Background: the knee of a walking exoskeleton is driven by a bare motor with a brake above it. This part houses both and carries off the motor's heat. Heights are from its foot.

- It slips over a 46.95 mm round base with M3 threads at height 4, at 90, 180 and 270 degrees.
- The stator is 50 mm across and 14 long, is bonded in, and sits at height 22. Its windings reach 18 mm above that.
- A cap closes the top with a 50 mm spigot, 8 deep, threaded M3 at 60, 180 and 300 degrees, 4.5 mm below the rim. The brake, 46 × 28 mm, hangs from the spigot by three M3 cap screws, whose heads stand 3 mm below it.
- Leads leave at 0 degrees: the motor's at height 12, the brake's 5 mm above the brake's lower end.
- Torque: 1.2 N·m. 200 a year.
- A technician must be able to lift it off with the stator inside.

It is a stepped tube, so I turn it from 6061-T6, which conducts heat well.

The foot is bored 47 mm to slip over the base. At height 22 the bore steps out to 50.05 mm. The step is the stator's seat, and the 0.05 mm is room for glue. The same bore takes the cap's spigot.

Windings end at 40, and brake and spigot need 36 more. A height of 80 mm leaves 4 mm between brake and windings, of which the heads of the brake's screws take 3: they clear the windings by 1 mm, so the can must not be any shorter. The brake then starts at 44, so its lead window is at 49. Both windows are 13 mm across.

The outside is 56 mm, which leaves a 3 mm wall round the stator. Eight grooves, 2.5 wide and 0.8 deep, add 12.8 mm to an 80 mm profile, or 16% more surface. Six countersunk M3 holes take the screws from outside, so the lower three alone free can and stator.

The part in OpenSCAD (millimetres):

```openscad
/* Knee motor can. */

$fn = 192;
eps = 0.01;

SCREW_D = 3;
CLEAR = 3.4;
CAN_TOP = 80;
CAN_D = 56;
CAN_BORE = 47;
CAN_SCREWS = [90, 180, 270];
STATOR_D = 50;
STATOR_Z = 22;
LEAD_WINDOW = 12;
BRAKE_WINDOW = 49;
WINDOW_D = 13;
CAP_SCREWS = [60, 180, 300];
CAN_SCREW_Z = 4;
CAP_SCREW_Z = CAN_TOP - 4.5;
GROOVE_W = 2.5;
GROOVE_ROOT = CAN_D - 1.6;

module can_profile() {
    bore = STATOR_D + 0.05;
    difference() {
        polygon([
            [CAN_D / 2 - 0.5, 0],
            [CAN_D / 2, 0.5],
            [CAN_D / 2, CAN_TOP - 0.4],
            [CAN_D / 2 - 0.4, CAN_TOP],
            [bore / 2 + 0.5, CAN_TOP],
            [bore / 2, CAN_TOP - 0.5],
            [bore / 2, STATOR_Z],
            [CAN_BORE / 2, STATOR_Z],
            [CAN_BORE / 2, 0]
        ]);
        for (z = [8 : 6 : 50])
            translate([GROOVE_ROOT / 2, z])
                square([CAN_D / 2, GROOVE_W]);
    }
}

// Places a tool on the can's outside, with its z axis pointing outwards
module radial(angle, z) {
    rotate([0, 0, angle])
        translate([CAN_D / 2, 0, z])
            rotate([0, 90, 0])
                children();
}

module window() {
    depth = 7;
    translate([0, 0, -depth])
        cylinder(d = WINDOW_D, h = depth + eps);
}

module sunk_hole() {
    depth = 5;
    r = CLEAR / 2;
    wide = 2.24 * SCREW_D / 2;  // radius of the countersink
    translate([0, 0, -depth])
        cylinder(r = r, h = depth + eps);
    translate([0, 0, r - wide])
        cylinder(r1 = r, r2 = wide + eps, h = wide - r + eps);
}

difference() {
    rotate_extrude()
        can_profile();

    for (z = [LEAD_WINDOW, BRAKE_WINDOW])
        radial(0, z) window();
    for (a = CAN_SCREWS)
        radial(a, CAN_SCREW_Z) sunk_hole();
    for (a = CAP_SCREWS)
        radial(a, CAP_SCREW_Z) sunk_hole();
}
```
